A pool cleaner scrubs with two rotating brushes. Each is a soft strip wrapped round a rigid core, which is the part wanted here: 60,000 a year.

- Datum: the brush's inner end, on its axis. The outer end is at 117.5 mm.
- A shaft drives it from the outer end. It enters 17.5 mm, is 7.5 mm across and knurled there, and has one flat 2 mm from the axis.
- A bearing plug closes the inner end: 47 mm across, 14 mm deep, with a flange 1.5 mm thick.
- The strip wraps round a diameter of about 52 mm. Its two edges hook side by side into a groove 7 mm deep. At its inner end it is 6.8 mm wide at the mouth and 10.4 at the bottom; it widens steadily to 8.7 and 13.5 at the outer end. The owner must be able to pull them out by hand.
- Torque: 0.8 N m at most.
- It works flooded, and trapped air would lift the nose.

A solid core would be heavy and would sink in moulding, so this is a cup with a 2.5 mm wall, open at the inner end for the plug and closed at the driven end. It narrows by 0.6° a side toward the driven end, so the inside core releases.

The dovetail groove starts 18 mm from the inner end, beyond the plug, and runs out at the other. The wall follows it inward, 2 mm thick, so the cup stays closed behind the strip.

A hub 14 mm across and 20 mm deep takes the shaft. Its bore has a matching flat to carry the torque, and is 0.08 mm tight in its middle, so the shaft is pressed in. PP relaxes in time, and the shaft's knurl then keeps it there. Four 7 mm holes in the closed end let the air out.

I choose PP: it is cheap, shrugs off chlorine and gives a little when the strip is hooked in.

The model, in CadQuery:

```python
"""Brush core."""

import math
import cadquery as cq

DRAFT = 1
DEEP_DRAFT = 0.6  # deep walls

SHAFT_D = 8
SHAFT_FLAT = 6
PRESS = 0.08
BRUSH_SEAT_D = 7.5  # the shaft's knurled end
BRUSH_IN_Y = 9.5
BRUSH_OUT_Y = 127
BLADE_DRAFT = 0.55
CORE_D, CORE_WALL, CORE_HUB, PLUG_FLANGE = 52, 2.5, 20, 1.5
CHANNEL = [(19, -5.2), (22.6, -3.4), (28, -3.4), (28, 3.4), (22.6, 3.4), (19, 5.2)]
CHANNEL_Z = 18
FLOOD_HOLES, FLOOD_D, FLOOD_R = 4, 7, 17  # they let the air out of the cores


def tan(degrees):
    return math.tan(math.radians(degrees))


def outline(points, z=0, grow=0):
    """The corners of a figure through anticlockwise points, its sides moved out by grow."""
    spots = [cq.Vector(x, y, z) for x, y in points]
    n = len(spots)
    ways = [(spots[(k + 1) % n] - spots[k]).normalized() for k in range(n)]
    return [spots[k] + (ways[k - 1] - ways[k]) * (grow / ways[k - 1].cross(ways[k]).z) for k in range(n)]


BRUSH_LONG = BRUSH_OUT_Y - BRUSH_IN_Y


def channel(grow=0):
    """The blade's channel, which opens toward the top; its outline holds at CHANNEL_Z."""
    low, high = [
        outline(CHANNEL, z, grow / math.cos(math.radians(BLADE_DRAFT)) + (z - CHANNEL_Z) * tan(BLADE_DRAFT))
        for z in (CHANNEL_Z - grow, BRUSH_LONG)
    ]
    sides = [[low[k - 1], low[k], high[k], high[k - 1]] for k in range(len(low))]
    faces = [cq.Face.makeFromWires(cq.Wire.makePolygon(p, close=True)) for p in [low, high, *sides]]
    return cq.Workplane(obj=cq.Solid.makeSolid(cq.Shell.makeShell(faces)))


def cone(z0, z1, r0, r1):
    """A round body about Z, r0 in radius at z0 and r1 at z1."""
    return cq.Workplane("XZ").polyline([(0, z0), (r0, z0), (r1, z1), (0, z1)]).close().revolve(360, (0, 0), (0, 1))


core_r = CORE_D / 2
inner_r = core_r - CORE_WALL
inner_top = BRUSH_LONG - CORE_WALL

core = cone(PLUG_FLANGE, BRUSH_LONG, core_r - PLUG_FLANGE * tan(DEEP_DRAFT), core_r - BRUSH_LONG * tan(DEEP_DRAFT))
inside = cone(0, inner_top, inner_r, inner_r - inner_top * tan(DEEP_DRAFT)).cut(channel(2))
flood_holes = (
    cq.Workplane("XY", origin=(0, 0, inner_top))
    .polarArray(FLOOD_R, 180 / FLOOD_HOLES, 360, FLOOD_HOLES)
    .circle(FLOOD_D / 2)
    .extrude(CORE_WALL)
)
core = core.cut(inside).cut(channel()).cut(flood_holes)

hub_r = (SHAFT_D + 6) / 2
hub_low = BRUSH_LONG - CORE_HUB
core = core.union(cone(hub_low, BRUSH_LONG - 1, hub_r - (CORE_HUB - 1) * tan(DRAFT), hub_r))

# D-shaped bore, straight in the middle and opening toward both ends
seat = BRUSH_LONG - CORE_HUB / 2
seat_r = (BRUSH_SEAT_D - PRESS) / 2
flat_x = SHAFT_FLAT - (SHAFT_D + PRESS) / 2
opening = (CORE_HUB / 2 - 2.8) * tan(0.7)


def bore_profile(x0, x1):
    return (
        cq.Workplane("XZ")
        .moveTo(x0, hub_low)
        .lineTo(x1 + opening, hub_low)
        .lineTo(x1, seat - 2.8)
        .lineTo(x1, seat + 2.8)
        .lineTo(x1 + opening, BRUSH_LONG)
        .lineTo(x0, BRUSH_LONG)
        .close()
    )


bore = (
    bore_profile(0, seat_r)
    .revolve(360, (0, 0), (0, 1))
    .intersect(bore_profile(-SHAFT_D, flat_x).extrude(SHAFT_D, both=True))
)
lead_r = (BRUSH_SEAT_D + 1.2) / 2
core = core.cut(bore).cut(cone(BRUSH_LONG - 0.8, BRUSH_LONG, lead_r - 0.8, lead_r))

result = core
```
